This part holds a truck's air brake chamber to its axle bracket; there are two per chamber, so 200,000 a year. Take the mounting face as zero. The chamber's floor is 4 mm steel with a 16.3 mm hole, and the bracket lies against its outside. A 5/8-11 UNC nut goes on from the bracket side, tightened to 180 to 210 Nm, and the thread must stand 35 to 42 mm proud.

Inside, the floor is flat for only 9.5 mm from the hole's centre toward the chamber wall. Toward the chamber's axis a spring seat begins 15.3 mm away. The part also stops a moving steel rim, 4 mm wide, which passes over the hole's centre and must land 12 mm inside the mounting face. Service pull is 7.9 kN and the stop can see 8 kN. Nobody can hold the inner end while the nut is tightened. Road salt.

Tightening governs, not the brake. At 210 Nm the preload is about 210 / (0.2 × 0.0159) = 66 kN, or 453 MPa on the thread's 146 mm². That calls for 23MnB4 boron steel, cold headed, thread rolled, then quenched and tempered to grade 5.

A round head inside the 9.5 mm limit would be 19 mm across and barely cover the hole's edge. The head is therefore an oval, 19 mm toward the wall and 38 mm along it. Its 8 mm height puts the top at the stop plane, or 0.8 mm short of it once welded.

A 0.8 mm high ring under the head is cut by the oval to two arcs, one at each end. They are projection welded to the floor, so the stud can't turn. The shank is 15.875 mm and stands 36 mm proud, or 36.8 mm once the ring has melted. A 1.5 mm chamfer starts the nut. The 5/8-11 UNC thread itself must still be added to the program's list of threads.

CAD program (FreeCAD, mm):

```python
"""Mounting stud. z = 0 is the inner face of the chamber's floor, before the ring melts; the mounting face is at z = 4, and the nut's end points to +z."""

import math

import FreeCAD as App
import Part
from FreeCAD import Vector

HOUSING_T = 4
STUD_D = 15.875
STUD_L = 36
STUD_HEAD_D, STUD_HEAD_H = 38, 8  # the push plate's rim lands on the two heads at full stroke
STUD_HEAD_W, STUD_HEAD_ARC = 19, 27  # trimmed to an oval, the head spreads the load along the floor's corner
TIP = 1.5  # chamfer on the nut's end of the shank
WELD_H, WELD_FOOT, WELD_CREST = 0.8, 1.5, 0.5
STUD_WELD_R = 14


def weld_ring(r, way):
    """The (r, z) of a ring projection, from its inner foot outward. Its crest is at z = 0, and its piece lies toward way."""
    return [(r - WELD_FOOT / 2, way * WELD_H), (r - WELD_CREST / 2, 0), (r + WELD_CREST / 2, 0), (r + WELD_FOOT / 2, way * WELD_H)]


def stud_oval():
    r = STUD_HEAD_D / 2
    c = STUD_HEAD_ARC - STUD_HEAD_W / 2
    x = (STUD_HEAD_ARC**2 - r**2 - c**2) / (2 * c)  # where the flanks meet the round ends
    y = math.sqrt(r**2 - x**2)
    z = -2 * STUD_L
    arcs = [
        ((x, -y), (STUD_HEAD_W / 2, 0), (x, y)),
        ((x, y), (0, r), (-x, y)),
        ((-x, y), (-STUD_HEAD_W / 2, 0), (-x, -y)),
        ((-x, -y), (0, -r), (x, -y)),
    ]
    edges = [Part.Arc(*[Vector(px, py, z) for px, py in arc]).toShape() for arc in arcs]
    return Part.Face(Part.Wire(edges))


blank_r = STUD_HEAD_D  # oversize, the oval trims the head all round
top = HOUSING_T + STUD_L
profile = [
    (0, -STUD_HEAD_H), (blank_r, -STUD_HEAD_H), (blank_r, -WELD_H), *weld_ring(STUD_WELD_R, -1)[::-1],
    (STUD_D / 2, -WELD_H), (STUD_D / 2, top - TIP), (STUD_D / 2 - TIP, top), (0, top),
]
points = [Vector(r, 0, z) for r, z in profile]
blank = Part.Face(Part.makePolygon(points + points[:1])).revolve(Vector(0, 0, 0), Vector(0, 0, 1), 360)
stud = blank.common(stud_oval().extrude(Vector(0, 0, 4 * STUD_L)))

result = stud
Part.show(result)
```
